Eight air pouches in a forearm sleeve press on the skin through soft patches. This panel lies on the arm between the two rows of pouches and frames the inner part of each patch.

- Datum: sleeve's wrist edge x = 0; angles from the middle of the array
- Skin radius 21.3 mm at x = 0, growing 0.092 mm per mm
- Side panels join it at ±34°, from x = 18 to 186 mm
- Pouch centres at x = 40, 77, 114 and 151, at ±38.8°, ±35.4°, ±32.5° and ±30.1°
- Each pouch is 29 mm across; its 25 mm chamber must swell freely toward the skin
- The patches, 36 mm discs, are sewn to the skin side of this panel and the side panels, the two of each pair with their centres 37 mm apart round the arm
- Worn on bare skin, washed; 20 needed a year

A panel on a tapering arm is a sector of a cone, so it can be cut flat from 1 mm knit and wrapped without darts. It is about 28 mm wide at the wrist end and 46 mm at the elbow end.

The openings are 26 mm across. That clears the 25 mm chamber as it swells, yet stays 3 mm under the pouch's own diameter, so the knit still holds the rim. The seams at ±34° run through all eight openings, and this panel therefore carries only a part-circle at each one. Every opening is cut from an edge. Each patch spans a seam, so the side panels are joined first, and the patches are sewn on while the joined knit still lies flat.

The narrowest bridge lies between the two openings nearest the wrist: 34.5 mm between centres less 26 mm leaves 8.5 mm of knit. Both patches there have to share it for their stitching. Centred on their openings, the 36 mm discs would overlap, so they are each set about 1.3 mm outward. That keeps them 1 mm apart and leaves each a lap of just under 4 mm on the bridge, where a centred patch would have 5 mm; the stitch must stay within that.

The model, in build123d:

```python
"""Inner knit. The panel between the two rows (0) or beside one (-1, 1); together they frame the membranes. A side panel has a slit into each pocket,
with fused and bar-tacked ends, which stretches to let the actuator pair in and out, and gives the fingers a way to its hose."""

from math import atan, cos, degrees, radians, sin, tan
from build123d import *

PITCH = 37
STATIONS = [40 + PITCH * k for k in range(4)]
WRIST_R, TAPER = 21.3, 0.092  # the skin's radius at the wrist edge, and its growth for each mm
SLANT = degrees(atan(TAPER))
ROW_ARC = 24  # from the middle of the array to a pouch's centre, over the caps
CHAMBER_RIM = 4.3
POUCH_WALL = 2
POUCH_H = CHAMBER_RIM + 2 * POUCH_WALL
INNER_T, OUTER_T = 1, 1.2
INNER_SPAN, INNER_WRAP, PANEL_SEAM = (18, 186), 176, 34
PANELS = {-1: (-INNER_WRAP, -PANEL_SEAM), 0: (-PANEL_SEAM, PANEL_SEAM), 1: (PANEL_SEAM, INNER_WRAP)}
WINDOW_D = 26
SLIT_L, SLIT_W, SLIT_ANGLE = 30, 2, 93  # the openings at both ends of each pocket, beside the hoses


def skin(x):
    return WRIST_R + TAPER * x


def floor(x):
    """Radius of the inner knit's outer face, on which pouches and hoses lie."""
    return skin(x) + INNER_T


def spot(x, angle, r):
    return Vector(x, r * sin(radians(angle)), r * cos(radians(angle)))


def seat(x, angle):
    """A frame on the inner knit: x along the sleeve, z away from the skin."""
    return Rot(-angle, 0, 0) * Pos(x, 0, floor(x)) * Rot(0, -SLANT, 0)


def row_angle(x):
    return degrees(ROW_ARC / (floor(x) + POUCH_H + OUTER_T))


def cone_strip(span, wrap, lift):
    """A layer of the inner knit's thickness, between two angles."""
    with BuildPart() as strip:
        with BuildSketch(Plane((0, 0, 0), (1, 0, 0), spot(0, wrap[1] - 90, 1))) as cut:
            Polygon(*[(x, skin(x) + lift + h) for x, h in ((span[0], 0), (span[1], 0), (span[1], INNER_T), (span[0], INNER_T))], align=None)
        revolve(cut.sketch, Axis.X, wrap[1] - wrap[0])
    return strip.part


def window(x, angle, d, lift):
    """A circle of the flat knit as it lies wrapped, carried through the knit toward the arm's axis."""
    middle = lift + INNER_T / 2
    rim = [(x + d / 2 * cos(radians(a)) * cos(radians(SLANT)), d / 2 * sin(radians(a))) for a in range(0, 360, 15)]
    rings = [Wire([Edge.make_spline([Vector(u, z * tan(s / (skin(u) + middle)), z) for u, s in rim], periodic=True, parameters=list(range(len(rim) + 1)))]) for z in (skin(x) / 2, skin(x) + 4)]
    return Solid.make_loft(rings, ruled=True).rotate(Axis.X, -angle)


panel = 0

with BuildPart() as knit:
    add(cone_strip(INNER_SPAN, PANELS[panel], 0))
    add([window(x, side * row_angle(x), WINDOW_D, 0) for x in STATIONS for side in (-1, 1) if side != -panel], mode=Mode.SUBTRACT)
    if panel:
        with BuildSketch(*(Plane(seat(x, panel * SLIT_ANGLE)) for x in STATIONS)):
            SlotOverall(SLIT_L, SLIT_W)
        extrude(amount=2 * INNER_T, both=True, mode=Mode.SUBTRACT)

result = knit.part
```
